The robot's upright is a 40 x 40 x 2 mm square steel tube. The shoulders, with both arms and the tray, sit on top of it and must come off again, because the skirt is fitted over the upright first. We need the piece that ends the tube and receives them.

From the tube's centre: the shoulders arrive on a flat 6 mm steel plate with four 6.6 mm holes, 56 mm across by 62 fore and aft. The middle of that pattern lies 6 mm behind the tube's centre.

Someone leaning on the loaded tray bends the joint forward with about 100 N m. Screws can only be reached from above. The finished top must pass up through a 130 mm round opening centred on the tube. Ten a year, indoors.

A flat steel plate welded across the tube's end does this with one laser cut and four tapped holes. Mild steel welds readily to the tube, and both are painted together.

The forward moment pulls on the rear pair of screws: 100 N m / 0.062 m = 1,600 N, or 800 N each. M6 in 6 mm of steel holds that, and threads in the plate mean that no nut has to be held from below.

Those screws stand 17 mm behind the tube's rear face, so the plate bends with 1,600 x 17 = 27 N m. Across 84 mm of width at 6 mm thick that gives about 54 MPa, well under the 235 MPa yield.

The plate is 84 mm square, which leaves at least 11 mm from hole centre to edge. With 12 mm corner radii it reaches 59 mm from the tube's centre and passes the 130 mm opening.

CAD program (FreeCAD, mm):

```python
"""Mast cap. The origin is the middle of the hole pattern, on the underside; +y is aft, so the tube's centre lies at y = -6."""

import FreeCAD as App
import Part
from FreeCAD import Vector

PLATE_T = 6
SADDLE, SADDLE_PITCH = (84, 84), (56, 62)


def grid(across, along, x=0, y=0):
    """The four corners of a hole pattern."""
    return [(x + i * across / 2, y + j * along / 2) for j in (-1, 1) for i in (1, -1)]


size = SADDLE
pitch = SADDLE_PITCH
hole = 6
vent = 0

plate = Part.makeBox(size[0], size[1], PLATE_T, Vector(-size[0] / 2, -size[1] / 2, 0))
corners = [e for e in plate.Edges if e.BoundBox.ZLength > PLATE_T / 2]
part = plate.makeFillet(12, corners)

for x, y in grid(*pitch):
    part = part.cut(Part.makeCylinder(hole / 2, PLATE_T + 2, Vector(x, y, -1)))
if vent:
    part = part.cut(Part.makeCylinder(vent / 2, PLATE_T + 2, Vector(0, 0, -1)))

result = part
Part.show(result)
```
